Inside a folding toy quadcopter, one part carries the circuit board and two lamps, boxes in the battery and clicks four arms open. In mm from the ground midway between the rotors (x left, y aft), hull posts 3 across end at z 15.2 at (±13.2, -13) and (±13.2, 11); the board's underside is at z 16.5, with 1.3 holes at (-13.2, -9.2) and (13.2, 7.2). Screws of 1.4 run down through board and frame into the posts. The cell, 20 wide, spans y -18.3 to 13.2 and z 6 to 13.5, inside a door rim reaching z 9.8. The door's latch, 9 wide, stands at the cell's front end, and a socket 5.9 wide plugs in at its rear end. Arm hubs 7.7 across turn at (±22.2, -27.4) and (±19.2, 30), from z 14.9 to 21.8; their V notches face inboard, 11° forward in front and 14° aft behind, and each open arm must resist 2 N at 20 mm. Lamps of 3 mm at (±7.7, -26.1, 25.2) aim 37° outboard of ahead, and pairs of 0.6 motor leads and the battery's two 1.6 leads need strain relief; 100,000 yearly.

Holding 2 N at 20 mm takes 40 mN·m at each hub. Moulding the frame in ABS lets it include all four springs, with no loose pieces to place.

- **Leaves:** each is 10.5 mm long and 6 mm high, and tapers from 2.1 to 1.2 mm. Riding over the hub bends it about 0.95 mm. At an estimated 9 N/mm that is 8.5 N, and 8.5 x 10.5 / 4.4 mm³ = 20 MPa at the root. Release is estimated at 55 mN·m, to be tested.
- **Roots:** a yoke joins each left leaf to the right one, and struts tie the roots to the board's screws.
- **Deck:** it is 1 mm thick, with 3.15 mm sockets for the posts and 1.2 mm pins for the board.
- **Skirt:** it surrounds the cell and ends at z 10.1, 0.3 mm above the door's rim, so the door can be pressed past flush to latch.
- **Leads and lamps:** 1 mm slots in the yokes pinch two 0.6 mm leads side by side, and a 3 mm slot pinches the battery's two 1.6 mm leads. Forks locate the lamps with 0.06 mm of play, and a drop of glue holds each one.

The model, in CadQuery:

```python
"""Centre frame."""

import cadquery as cq
from math import cos, radians, sin, tan

DRAFT = 0.6
FINE_SLOPE = tan(radians(DRAFT))  # draft of ribs and bores
ROTOR_XY = 38  # the rotors stand on a square
FRONT_ARM, FRONT_SWEEP = 19, -34  # pivot to rotor, and the open arm's angle from +x
REAR_ARM, REAR_SWEEP = 20.4, 23
LED_AT, LED_ANGLE, LED_D, LED_PLAY = (7.7, -26.1, 25.2), -53, 3, 0.06  # 3 mm T-1 lamp
FRONT_NOSE_ANGLE, REAR_NOSE_ANGLE = 225, 217  # from the open arm, the way it folds
NOSE_R = 0.3
NOSE_SEAT = 3.45
NOSE_PRESET = 0.25
HOLD_FLANK = 60
BACK_FLANK = 45
LEAF_L = 10.5
LEAF_ROOT_T = 2.1
LEAF_TIP_T = 1.2
LEAF_TOP = 20.5
LEAF_TIP_AT, LEAF_ROOT_AT, YOKE_T = 4.6, 5.3, 1.5  # a yoke across the deck joins the left leaf to the right one
CLEAR_D = 1.6
GRIP_GAP = 1
POSTS = [(x, y) for x in (-13.2, 13.2) for y in (-13, 11)]
POST_D, POST_SPIGOT, POST_PLAY, BOSS_D = 3, 0.7, 0.15, 5  # the posts' ends stand in sockets of the centre frame
DOOR = [(11.3, -19.8), (11.3, 15), (7.2, 24)]
RIM_T = 1.1
RIM_TOP = 9.8
RIM_GAP = 0.3  # the door goes this far past flush before its rim meets the skirt, so that the barb clicks in
LATCH_W = 9
CELL_L = 27
CELL_Y = -18.3
STRIP_L = 4.5
CELL_PLAY = 0.4
DECK_Z, DECK_T = 14.5, 1
SOCKET_W = 5.9
BOARD_Z, BOARD_T = 16.5, 0.8
BOARD_TOP = BOARD_Z + BOARD_T
BOARD_PINS = [(-13.2, -9.2), (13.2, 7.2)]
BOARD_PIN_D = 1.2
FRONT_HEADER, REAR_HEADER, LAMP_HEADER_X = (7.3, -12.7), (6.8, 15.8), 0  # the motors' sockets on the left, and the lamps'
HEADER_PITCH = 1.2
HEADER_WIRE_Z = 0.95
BATTERY_PADS = [(1.3, 14.6), (-1.3, 14.6)]  # plus and minus
BATTERY_COMB_Z, BATTERY_COMB_W = 22.2, 7  # combs in the yokes pinch the battery's and the motors' leads
CELL_END = CELL_Y + CELL_L + STRIP_L
WIRE_Z = BOARD_TOP + HEADER_WIRE_Z
BATTERY_LEAD_D = 1.6


def polar(r, angle):
    return cq.Vector(r * cos(radians(angle)), r * sin(radians(angle)), 0)


def both_sides(half):
    """A half outline with its mirror image across x = 0."""
    return [*half, *[(-x, y) for x, y in reversed(half) if x]]


def level(z):
    return cq.Workplane("XY", origin=(0, 0, z))


def rounded(length, width, radius):
    return cq.Sketch().rect(length, width).vertices().fillet(radius)


class Corner:
    """One corner of the craft: side is 1 on the left, end is -1 in front."""

    def __init__(self, side, end):
        self.side, self.end = side, end
        length, sweep = (FRONT_ARM, FRONT_SWEEP) if end < 0 else (REAR_ARM, REAR_SWEEP)
        self.heading = sweep if side > 0 else 180 - sweep
        self.folds = -side * end  # 1: anticlockwise from above
        self.pivot = cq.Vector(side * ROTOR_XY, end * ROTOR_XY, 0) - polar(length, self.heading)
        self.nose_angle = FRONT_NOSE_ANGLE if end < 0 else REAR_NOSE_ANGLE
        self.leaf_root = self.at_nose(LEAF_ROOT_AT, -LEAF_L)
        x = (FRONT_HEADER if end < 0 else REAR_HEADER)[0]
        self.comb = cq.Vector(side * x, self.leaf_root.y - end * YOKE_T / 2, WIRE_Z)

    def at_nose(self, out, along):
        """A point out from the pivot through the detent's nose, and along the way the hub turns past it in folding."""
        spot = polar(out, self.nose_angle) + polar(along, self.nose_angle + 90)
        return self.pivot + polar(spot.x, self.heading) + polar(spot.y * self.folds, self.heading + 90)


CORNERS = [Corner(1, -1), Corner(-1, -1), Corner(1, 1), Corner(-1, 1)]


def post(d, z0, z1):
    """A drafted round that is d across at its free end z1."""
    root = d / 2 + (z1 - z0) * FINE_SLOPE
    return cq.Workplane(obj=cq.Solid.makeCone(root, d / 2, z1 - z0, cq.Vector(0, 0, z0), cq.Vector(0, 0, 1)))


def vee(centre, behind, ahead):
    """Three corners of a V that points at the pivot, as (out, along). Each flank is (angle, distance from the tip's centre)."""
    (a, to_a), (b, to_b) = ((radians(angle), distance) for angle, distance in (behind, ahead))
    out, along = centre - (to_a * sin(b) + to_b * sin(a)) / sin(a + b), (to_b * cos(a) - to_a * cos(b)) / sin(a + b)
    reach = LEAF_TIP_AT - LEAF_TIP_T / 2
    return [(reach, along - (reach - out) / tan(a)), (out, along), (reach, along + (reach - out) / tan(b))]


def yoke_sketch(c):
    """The detent's two leaves at one end of the craft, as moulded, and the yoke between them. c is the left corner."""
    x, y = c.leaf_root.x, c.leaf_root.y
    nose = [c.at_nose(*corner) for corner in vee(NOSE_SEAT - NOSE_PRESET, (HOLD_FLANK, NOSE_R), (BACK_FLANK, NOSE_R))]
    heel, inner_root = c.at_nose(LEAF_TIP_AT + LEAF_TIP_T / 2, 0.6), cq.Vector(x - LEAF_ROOT_T / 2, y, 0)
    half = [(x + LEAF_ROOT_T / 2 - 0.35, y - c.end * YOKE_T), (x + LEAF_ROOT_T / 2, y), *[(p.x, p.y) for p in (*nose, heel, inner_root)]]
    yoke = cq.Sketch().face(cq.Wire.makePolygon(both_sides(half)[::c.end], close=True))
    for spot, radius in ((nose[1], NOSE_R), (inner_root, 1)):
        for side in (1, -1):
            corner = cq.selectors.NearestToPointSelector((side * spot.x, spot.y, 0))
            yoke = yoke.reset().vertices(corner).fillet(radius)
    return yoke.reset()


top, half = DECK_Z + DECK_T, DOOR[0][0]
front, rear = CELL_Y - CELL_PLAY, CELL_END + CELL_PLAY
front_left, _, rear_left, _ = CORNERS

skirt = (
    level(DECK_Z)
    .polyline(both_sides([(half, front - RIM_T), (half, rear + RIM_T)]))
    .close()
    .extrude(RIM_TOP + RIM_GAP - DECK_Z, taper=DRAFT)
    .pushPoints([(0, (front + rear) / 2)])
    .placeSketch(rounded(2 * (half - RIM_T), rear - front, 0.6))
    .cutBlind(RIM_TOP - DECK_Z, taper=-DRAFT)
    .pushPoints([(0, front)])
    .rect(LATCH_W + 1, 4)
    .cutBlind(RIM_TOP - DECK_Z, taper=-DRAFT)
    .pushPoints([(0, rear)])
    .rect(SOCKET_W + 1, 4)
    .cutBlind(RIM_TOP - DECK_Z, taper=-DRAFT)
)

pin = (
    post(BOARD_PIN_D + 1.2, top, BOARD_Z)
    .union(post(BOARD_PIN_D, BOARD_Z, BOARD_TOP + 0.6))
    .faces(">Z")
    .edges()
    .chamfer(0.3)
)

way = polar(1, LED_ANGLE)
fork_at = cq.Vector(LED_AT[0], LED_AT[1], 0) + polar(1.8, LED_ANGLE)
# a headlight LED's flange, its axis pointing out through the window
led_plane = cq.Plane(LED_AT, (-way.y, way.x, 0), (way.x, way.y, 0))
led_slot = cq.Workplane(led_plane).center(0, 1.5).slot2D(3 + LED_D + LED_PLAY, LED_D + LED_PLAY, 90).extrude(4)
fork_foot = (
    level(DECK_Z)
    .polyline([
        (5, front),
        *[(p.x, p.y) for p in (fork_at + polar(2.6, LED_ANGLE - 90), fork_at + polar(2.6, LED_ANGLE + 90))],
        (9, front),
    ])
    .close()
    .extrude(DECK_T)
)
fork = (
    cq.Workplane(cq.Plane((fork_at.x, fork_at.y, DECK_Z), (way.x, way.y, 0), (0, 0, 1)))
    .rect(1.3, LED_D + 2.2)
    .extrude(LED_AT[2] + 1 - DECK_Z, taper=DRAFT)
    .cut(led_slot)
    .union(fork_foot)
)

frame = (
    level(DECK_Z)
    .polyline(both_sides([(half, front - RIM_T), (half, rear_left.leaf_root.y)]))
    .close()
    .extrude(DECK_T)
    .pushPoints(POSTS)
    .circle(BOSS_D / 2)
    .extrude(DECK_T)
    .pushPoints([(x - 1.5 * x / abs(x), y) for x, y in POSTS])
    .rect(3, BOSS_D)
    .extrude(DECK_T)
    .pushPoints([(x - x / abs(x), y) for x, y in BOARD_PINS])
    .placeSketch(rounded(4.8, 3.6, 1))
    .extrude(DECK_T)
    .pushPoints([(0, -11.5), (0, 6)])
    .placeSketch(rounded(16, 7, 1.5))
    .cutBlind(DECK_T)
    .pushPoints([(0, BATTERY_PADS[0][1])])
    .placeSketch(rounded(6, 4, 1))
    .cutBlind(DECK_T)
    .union(skirt)
)
for x, y in POSTS:
    frame = frame.union(post(BOSS_D - 0.1, top, BOARD_Z).translate((x, y, 0)))
for x, y in BOARD_PINS:
    frame = frame.union(pin.translate((x, y, 0)))

# a strut under the board ties each leaf's root to its screw
for c in CORNERS:
    root, boss = (c.leaf_root.x - c.side * 0.5, c.comb.y), (c.side * POSTS[-1][0], POSTS[c.end > 0][1])
    strut = (
        level(DECK_Z)
        .polyline([(x + c.side * across, y) for (x, y), across in ((root, 1), (root, -3.6), (boss, -2.2), (boss, 0.6))])
        .close()
        .extrude(BOARD_Z - 0.1 - DECK_Z)
    )
    frame = frame.union(strut)

frame = frame.cut(level(DECK_Z).pushPoints(POSTS).circle(CLEAR_D / 2).extrude(BOARD_Z - DECK_Z))
frame = frame.cut(level(DECK_Z).pushPoints(POSTS).circle((POST_D + POST_PLAY) / 2).extrude(POST_SPIGOT))

for c in (front_left, rear_left):
    frame = frame.union(level(DECK_Z).placeSketch(yoke_sketch(c)).extrude(LEAF_TOP - DECK_Z, taper=DRAFT))

# combs, and the gap for the lamps' leads
battery_comb = (
    level(LEAF_TOP)
    .center(0, rear_left.comb.y)
    .rect(BATTERY_COMB_W, YOKE_T - 0.2)
    .extrude(BATTERY_COMB_Z + 1.2 - LEAF_TOP, taper=DRAFT)
)
battery_gap = (
    level(BATTERY_COMB_Z - BATTERY_LEAD_D / 2)
    .center(0, rear_left.comb.y)
    .rect(2 * BATTERY_LEAD_D - 0.2, 2 * YOKE_T)
    .extrude(4)
)
motor_gaps = (
    level(WIRE_Z - 0.4)
    .pushPoints([(c.comb.x, c.comb.y) for c in CORNERS])
    .rect(GRIP_GAP, 2 * YOKE_T)
    .extrude(4)
)
lamp_gap = (
    level(BOARD_TOP)
    .center(LAMP_HEADER_X, front_left.comb.y)
    .rect(6 * HEADER_PITCH, 2 * YOKE_T)
    .extrude(4)
)
frame = frame.union(battery_comb).cut(battery_gap).cut(motor_gaps).cut(lamp_gap)
frame = frame.union(fork).union(fork.mirror("YZ"))

result = frame
```
